Mating front of a 32 A plug, insulated for 500 V but keyed and marked for 380 to 415 V. Datum: the rear face, on the grip's 79.6 mm collar; key at 0°.

Ahead, the socket takes a shroud 57.3 mm outside, at least 49.7 inside and 46 deep, with a key 6 wide, 4.2 high at the mouth. An 8 mm pin at 0° and three of 6 mm stand on a 25 mm circle. Their 10 mm hexagon heads start 4 mm behind datum; the phase tips stand 47.5 ahead, 44 above the floor. Each pulls forward with 37.5 N.

Behind, a carrier 57 mm across has hooks at 45°, 8 wide, catching at 10.5. The grip's mouth is 64.4 mm for 4.5 (O-ring 61 x 2), then a 64 mm thread to 15 (lead 10, starts at 0, 80, 170, 280°). A latch nose, 8.2 x 3 x 2, rises at 0°, radius 35.7, from a slide in the collar's block, which is 12 wide and reaches out to 40.5.

Surface between poles: 8 mm. 50,000 a year.

It holds live pins, so I take flame-retardant PA6, injection moulded with two side slides for key, groove, windows and thread.

The heights of tips and shoulders set the floor at 3.5 mm thick, with a boss 4 mm high under each head. The bosses, 10.4 mm across, carry the pull and lengthen the surface path between heads. In the shroud the least path is 17.7 - 7 = 10.7 mm.

The shroud's outside stays straight at 57.3 mm. Its bore takes the draft, from 49.7 at the floor to 50.7 at the mouth, which leaves walls of 3.8 to 3.3 mm. The key is cored from both sides to a 3 mm web between two full-width pads.

The O-ring's groove, 61.2 mm across, squeezes the cord by 20%. It lies ahead of the hook windows, so these can't leak. The latch notch is 11.2 mm wide, so that the nose drops in before the joint is tight.

The model, in OpenSCAD:

```openscad
// Front housing.

$fn = 192;
eps = 0.01;

DRAFT = 0.6;
PLAY = 0.2;  // between moulded pieces
SHROUD_D = 57.3;
SHROUD_BORE = 49.7;
SHROUD_L = 46;
KEY_W = 6;
KEY_H = 4.2;
KEY_L = 15.5;
KEY_R = 2;  // its outer edges
KEY_PAD = 2.5;  // the pad at each end
KEY_WEB = 3;  // the web between them
PIN_CIRCLE = 25;
PHASE_D = 6;
EARTH_D = 8;
POLES = 4;
FLANGE_D = 80;
FLANGE_T = 3.5;
MOUTH_Z = FLANGE_T + SHROUD_L;
SHROUD_LABEL = [12.5, 40.5, 0.6];  // from, to, depth
SPIGOT_D = 64;
SPIGOT_BORE = 57.4;
SPIGOT_L = 13;
BOSS_D = 10.4;  // under each pin's head; they give 13 of creepage between heads, by way of the carrier
BOSS_H = 4;
ORING_Z = -2.6;
GROOVE_D = 61.2;
GROOVE_W = 2.7;
ROOT_R = 0.4;
SNAP_PLAY = 0.25;
HOOK_Z = -10.5;
HOOK_RAMP = 3;
WINDOW_AT = 17;
BLOCK_W = 12;
BLOCK_X = 40.5;
SLIDE_X = 35.7;
SLIDE_W = 8.2;
SLIDE_T = 3;
SLIDE_NOSE = 2;
NOTCH_W = SLIDE_W + 3;  // wide, so that the nose drops in and the flange can still be drawn tight
NOTCH_DEPTH = SLIDE_NOSE + PLAY;

flange = FLANGE_D / 2;
shroud = SHROUD_D / 2;
spigot = SPIGOT_D / 2;

// How far a drafted face leans over this length.
function lean(length, angle = DRAFT) = length * tan(angle);

function xy(p) = [p[0], p[1]];
function unit(v) = v / norm(v);

// The arc that rounds corner b between its neighbours a and c.
function arc(a, b, c, r, steps = 10) =
    let (
        u = unit(a - b),
        v = unit(c - b),
        half = acos(u * v) / 2,
        centre = b + unit(u + v) * r / sin(half),
        from = b + u * r / tan(half) - centre,
        start = atan2(from[1], from[0]),
        sweep = -sign(cross(u, v)) * (180 - 2 * half)
    )
    [for (i = [0:steps])
        let (t = start + sweep * i / steps)
        centre + r * [cos(t), sin(t)]];

// A body of revolution from [radius, z] corners; a third number rounds the corner.
module turned(points) {
    n = len(points);
    rotate_extrude()
        polygon([for (i = [0:n - 1])
            each len(points[i]) == 3
                ? arc(xy(points[(i + n - 1) % n]), xy(points[i]), xy(points[(i + 1) % n]), points[i][2])
                : [points[i]]]);
}

// A disc with both rims rounded.
module disc(r, h, edge) {
    turned([[0, 0], [r, 0, edge], [r, h, edge], [0, h]]);
}

// A shallow field opposite the key that runs out to both sides.
module label_recess(diameter, z0, z1, depth) {
    translate([0, 0, z0])
        linear_extrude(z1 - z0)
            difference() {
                translate([-diameter * 3 / 4, -diameter / 2])
                    square([diameter / 2, diameter]);
                translate([8 * depth, 0])
                    circle(diameter / 2 + 7 * depth);
            }
}

// Flange, with a tab over the slide's block
module flange_plate() {
    disc(flange, FLANGE_T - 0.3, 0.4);
    hull()
        for (x = [-2, 2], y = [-1, 1])
            translate([BLOCK_X - 3.5 + x, y * (BLOCK_W / 2 - 2), 0])
                disc(2, FLANGE_T - 0.3, 0.4);
}

// Shroud, on a foot that gives the flange its draft
module shroud_body() {
    turned([
        [0, 0],
        [flange - 1, 0],
        [flange - 1, FLANGE_T - 0.3],
        [shroud, FLANGE_T, 0.6],
        [shroud, MOUTH_Z, 0.7],
        [SHROUD_BORE / 2 + lean(SHROUD_L), MOUTH_Z, 0.7],
        [SHROUD_BORE / 2, FLANGE_T, 0.5],
        [0, FLANGE_T]
    ]);
}

// Key: two rounded pads, with a recess in each side that runs out to its outer face
module key() {
    difference() {
        translate([0, 0, MOUTH_Z - KEY_L])
            linear_extrude(KEY_L)
                hull() {
                    translate([shroud - 2, -KEY_W / 2])
                        square([KEY_H + 2 - KEY_R, KEY_W]);
                    for (y = [-1, 1])
                        translate([shroud + KEY_H - KEY_R, y * (KEY_W / 2 - KEY_R)])
                            circle(KEY_R);
                }
        for (side = [0, 1])
            mirror([0, side, 0])
                translate([shroud - 3, KEY_WEB / 2, MOUTH_Z - KEY_L + KEY_PAD])
                    cube([KEY_H + 4, KEY_W, KEY_L - 2 * KEY_PAD]);
    }
}

// Threaded spigot with the O-ring's groove
module spigot_ring() {
    top = ORING_Z + GROOVE_W / 2;
    bottom = ORING_Z - GROOVE_W / 2;
    turned([
        [SPIGOT_BORE / 2, eps],
        [spigot, eps],
        [spigot, top],
        [GROOVE_D / 2, top],
        [GROOVE_D / 2, bottom],
        [spigot, bottom],
        [spigot, 0.6 - SPIGOT_L],
        [spigot - 0.6, -SPIGOT_L],
        [SPIGOT_BORE / 2 + lean(SPIGOT_L), -SPIGOT_L]
    ]);
}

// Puts a child at each pin, on the bosses' lower face
module at_pin(i) {
    rotate(i * 360 / POLES)
        translate([PIN_CIRCLE / 2, 0, -BOSS_H])
            children();
}

module pin_hole(diameter) {
    translate([0, 0, -eps]) {
        cylinder(r = diameter / 2 + 0.08, h = BOSS_H + FLANGE_T + 2 * eps);
        cylinder(r1 = diameter / 2 + ROOT_R, r2 = diameter / 2, h = 0.5);
    }
}

difference() {
    union() {
        flange_plate();
        shroud_body();
        key();
        spigot_ring();
        // Bosses that reach into the carrier's chambers
        for (i = [0:POLES - 1])
            at_pin(i)
                cylinder(r1 = BOSS_D / 2, r2 = BOSS_D / 2 + lean(BOSS_H), h = BOSS_H + eps);
    }

    label_recess(SHROUD_D, SHROUD_LABEL[0], SHROUD_LABEL[1], SHROUD_LABEL[2]);

    // Notch for the slide's nose
    translate([SLIDE_X - SLIDE_T / 2 - PLAY, -NOTCH_W / 2, -eps])
        cube([SLIDE_T + 2 * PLAY, NOTCH_W, NOTCH_DEPTH + eps]);

    // Windows for the carrier's hooks
    for (i = [0:POLES - 1])
        rotate(i * 360 / POLES)
            translate([WINDOW_AT, WINDOW_AT, HOOK_Z - SNAP_PLAY])
                cube([spigot, spigot, HOOK_RAMP + 0.7]);

    // Holes for the pins
    for (i = [0:POLES - 1])
        at_pin(i)
            pin_hole(i == 0 ? EARTH_D : PHASE_D);
}
```
